Bodywork for a drone: the skin over the right rear arm's root. It carries no flight loads but keeps drizzle off.

Right is as seen from in front of the nose. Axes: x right from the centreline, y rearward, z up from the frame plate. Neighbours' edges are at y 29 in front (that panel brings its own lip), x 57 at the roof (which brings glue tongues) and y 180 behind, where a tail door slides on. M3 screws come up through the plate at 124, 62 and 122, 170.

The arm runs out 27° rearward at z 49. Its joint is at 246, 178, with a hand latch on each side, 17 below the axis; gloved fingers must reach both. The arm's own fairing starts 45 mm beyond the joint.

Two switches with M6 bushes, 17.5 mm apart, want a flat place near 227, 107 and z 43, facing forward and outward. An aerial with a 6 mm stem stands at 295, 158. The printer takes 350 mm. Fifty a year.

This is a doubly shaped cover with an arm's root growing out of it, and 50 a year don't pay for a mould. So it is sintered in PA12 with a 1.4 mm wall, and painted. It measures roughly 245 x 200 x 190 mm and fits the printer whole.

The fingers decide the biggest opening. From 25 mm inboard of the joint out to the fairing, everything lower than 26 mm above the arm's axis is cut away, on both sides. The roof of the shoulder stays and sheds water. A 12 mm sight hole goes through it, just outboard of the joint.

Bosses at the two plate screws take melted-in M3 inserts, since a thread in thin nylon would soon strip. The front edge keeps a 0.3 mm seam.

The switches sit on a flat panel, 34 x 26 mm and 3 mm thick, with 6.4 mm holes and a 5 mm vent. The aerial gets a pad 4 mm thick with a 6.2 mm hole. A fine panel line is scribed 0.4 mm deep.

The part in CadQuery (millimetres):

```python
"""Right rear flank. The top of the frame plate, the brief's z = 0, lies at z = 334 here; x and y are the brief's."""

import math
import cadquery as cq

WALL = 1.4  # of the printed covers
PLATE_Z = 334
BLOCK_H = 46
SHORT_POST = 26
FRONT_DECK_Z = PLATE_Z + BLOCK_H
REAR_DECK_Z = FRONT_DECK_Z + SHORT_POST
FRONT_MOTOR, FRONT_SWEEP, FRONT_Z = (690, -392), -36, PLATE_Z + BLOCK_H / 2
REAR_MOTOR, REAR_SWEEP, REAR_Z = (678, 398), 27, REAR_DECK_Z - BLOCK_H / 2
SEAM, SCRIBE_W, SCRIBE_DEPTH, SKIRT = 0.3, 0.9, 0.4, (5, 8)
HULL = [  # y, roof half width, roof height, roof radius, chine half width, chine height, floor height
    (-140, 48, 483, 16, 146, 366, 277), (180, 48, 467, 16, 146, 366, 277)]
HULL_END = HULL[-1][0]
FLANK_JOINT = 29
ROOF_HALF = 57
FLANK_SCREWS = [(124, 62), (122, 170)]
SHOULDER_SEAM = -530
FAIRING_ROOT = -440
WINDOW_START = -510
SIGHT_HOLE = -462
SWITCH_PAD = (-534, -55, -6)
SWITCHES, SWITCH_BUSH, SWITCH_WALL, SWITCH_VENT = [(-8, -3), (8, 4)], 6, 3, (8, -9.5, 5)
SIDE_ANTENNA = (-450, -40, 31)
INSERT_HOLE = 7


def outline(workplane, corners):
    """A closed wire through (u, v, radius) corners, each rounded with its own radius."""
    points = [cq.Vector(u, v) for u, v, _ in corners]
    for k, (_, _, radius) in enumerate(corners):
        here = points[k]
        back, on = (points[k - 1] - here).normalized(), (points[(k + 1) % len(points)] - here).normalized()
        half = back.getAngle(on) / 2
        start = here + back * (radius / math.tan(half))
        middle = here + (back + on).normalized() * (radius / math.sin(half) - radius)
        end = here + on * (radius / math.tan(half))
        workplane = workplane.lineTo(start.x, start.y) if k else workplane.moveTo(start.x, start.y)
        if radius:
            workplane = workplane.threePointArc(middle, end)
    return workplane.close()


def inset(corners, wall):
    """The corners of a convex outline, moved inward by a wall."""
    points, moved = [cq.Vector(u, v) for u, v, _ in corners], []
    for k, (_, _, radius) in enumerate(corners):
        back, on = (points[k - 1] - points[k]).normalized(), (points[(k + 1) % len(points)] - points[k]).normalized()
        p = points[k] + (back + on).normalized() * (wall / math.sin(back.getAngle(on) / 2))
        moved.append((p.x, p.y, max(radius - wall, 0.5) if radius else 0))
    return moved


def both(half):
    """The corners of one half, and their mirror images across u = 0."""
    return [*half, *((-u, v, radius) for u, v, radius in reversed(half))]


def oblong(width, height, radius):
    return cq.Sketch().rect(width, height).vertices().fillet(radius)


def plan(frame, x, y):
    """A point given in a limb's frame, as seen from above."""
    return frame.toWorldCoords((x, y, 0)).toTuple()[:2]


def block(plane, u, v, w):
    """A box between the limits u, v and w in a plane's own axes."""
    return (
        cq.Workplane(plane)
        .workplane(offset=w[0])
        .moveTo(u[0], v[0])
        .rect(u[1] - u[0], v[1] - v[0], centered=False)
        .extrude(w[1] - w[0])
    )


def arm_frame(motor, sweep, z):
    angle = math.radians(sweep)
    return cq.Plane(origin=(*motor, z), xDir=(math.cos(angle), math.sin(angle), 0), normal=(0, 0, 1))


FRONT = arm_frame(FRONT_MOTOR, FRONT_SWEEP, FRONT_Z)
REAR = arm_frame(REAR_MOTOR, REAR_SWEEP, REAR_Z)


def hull_section(row, wall):
    y, roof, top, radius, chine, chine_z, bottom = row
    reach = 3 if wall else 1
    tuck, skirt = SKIRT
    half = [(chine - tuck * reach, bottom + skirt * (1 - reach), 0), (chine, bottom + skirt, 3), (chine, chine_z, 4), (roof, top, radius)]
    return outline(cq.Workplane("XZ", origin=(0, y, 0)), inset(both(half), wall))


def hull_body(wall=0):
    rows = [*HULL[:-1], (HULL_END - wall, *HULL[-1][1:])]
    return cq.Workplane(obj=cq.Solid.makeLoft([hull_section(row, wall).val() for row in rows], True))


FRONT_SHOULDER = [  # front and rear foot in plan, bottom, front chine and rake, top, rear rake and chine
    ((60, -172), (60, 100), 284, 398, 52, 455, 70, 420), ((135, -146), (135, 66), 277, 366, 32, 415, 52, 387), ((188, -120), (215, 5), 298, 372, 14, 398, 20, 386),
    (plan(FRONT, SHOULDER_SEAM, -38), plan(FRONT, SHOULDER_SEAM, 38), 308, 384, 6, 391, 6, 384)]
REAR_SHOULDER = [
    ((30, 10), (30, 152), 330, 400, 90, 465, 8, 450), ((140, 62), (140, 168), 330, 368, 60, 452, 14, 425),
    (plan(REAR, -512, -54), plan(REAR, -512, 40), 330, 404, 32, 432, 14, 410),
    (plan(REAR, FAIRING_ROOT - SEAM, -34), plan(REAR, FAIRING_ROOT - SEAM, 34), 330, 409, 10, 419.5, 10, 409)]


def shoulder_section(row, wall):
    front, rear, bottom, front_chine, front_rake, top, rear_rake, rear_chine = row
    span = cq.Vector(*rear) - cq.Vector(*front)
    width, foot = span.Length, 240 if wall else bottom
    corners = [(0, foot, 0), (width, foot, 0), (width, rear_chine, 7), (width - rear_rake, top, 7), (front_rake, top, 7), (0, front_chine, 7)]
    plane = cq.Plane(origin=(*front, 0), xDir=span, normal=span.cross(cq.Vector(0, 0, 1)))
    return outline(cq.Workplane(plane), inset(corners, wall))


def shoulder_body(rows, wall=0):
    shoulder = cq.Workplane(obj=cq.Solid.makeLoft([shoulder_section(row, wall).val() for row in rows]))
    if wall:
        shoulder = shoulder.union(shoulder_section(rows[-1], wall).extrude(1))
    return shoulder


SWITCH_PLANE = cq.Plane(origin=REAR.toWorldCoords(SWITCH_PAD), xDir=REAR.xDir, normal=REAR.yDir * -1)
WAIST_PANEL = [(62, 441), (76, 441), (90, 415), (76, 415)]


def half_body(wall=0):
    """The hull with its right shoulders."""
    return hull_body(wall).union(shoulder_body(FRONT_SHOULDER, wall)).union(shoulder_body(REAR_SHOULDER, wall))


def panel_line(workplane, corners):
    """The line round a panel, as two wires."""
    rounded = [(u, v, 2) for u, v in corners]
    return outline(outline(workplane, rounded), inset(rounded, SCRIBE_W))


def rear_flank():
    room = half_body(WALL)
    for x, y in FLANK_SCREWS:
        room = room.cut(block("XY", (x - 6, x + 26), (y - 6, y + 6), (PLATE_Z, PLATE_Z + 9)))

    # the groove that the panel line leaves in the skin
    line = panel_line(cq.Workplane("YZ", origin=(ROOF_HALF + 2, 0, 0)), WAIST_PANEL)
    groove = line.extrude(62).cut(half_body(SCRIBE_DEPTH))

    return (
        half_body()
        .intersect(block("XY", (ROOF_HALF, 400), (FLANK_JOINT + SEAM, 400), (200, 500)))
        .cut(room)
        .cut(block("XY", (0, 142), (HULL_END - 4, HULL_END + 1), (200, 364)))
        .cut(block(REAR, (WINDOW_START, FAIRING_ROOT + 5), (-80, 80), (-90, 26)))  # a hand reaches the latches here
        .cut(cq.Workplane("XY", origin=REAR.toWorldCoords((SIGHT_HOLE, 0, 30))).circle(12 / 2).extrude(30))
        .cut(cq.Workplane("XY", origin=(0, 0, PLATE_Z)).pushPoints(FLANK_SCREWS).circle(4 / 2).extrude(INSERT_HOLE))
        .cut(groove)
    )


foot = REAR.toWorldCoords(SIDE_ANTENNA)
antenna_pad = cq.Plane(origin=foot + REAR.yDir * 3, xDir=REAR.xDir, normal=(0, 0, 1))

result = (
    rear_flank()
    .union(cq.Workplane(SWITCH_PLANE).placeSketch(oblong(40, 32, 6)).extrude(-4))
    .cut(cq.Workplane(SWITCH_PLANE).placeSketch(oblong(34, 26, 4)).extrude(6))
    .cut(cq.Workplane(SWITCH_PLANE).workplane(offset=-SWITCH_WALL).placeSketch(oblong(34, 26, 4)).extrude(-6))
    .cut(cq.Workplane(SWITCH_PLANE).pushPoints(SWITCHES).circle((SWITCH_BUSH + 0.4) / 2).extrude(-4))
    .cut(cq.Workplane(SWITCH_PLANE).moveTo(*SWITCH_VENT[:2]).circle(SWITCH_VENT[2] / 2).extrude(-4))
    .union(cq.Workplane(antenna_pad).placeSketch(oblong(14, 20, 6)).extrude(-4))
    .cut(cq.Workplane("XY", origin=foot).circle(6.2 / 2).extrude(-5))
    .cut(cq.Workplane("XY", origin=foot).circle(12 / 2).extrude(9))
)
```
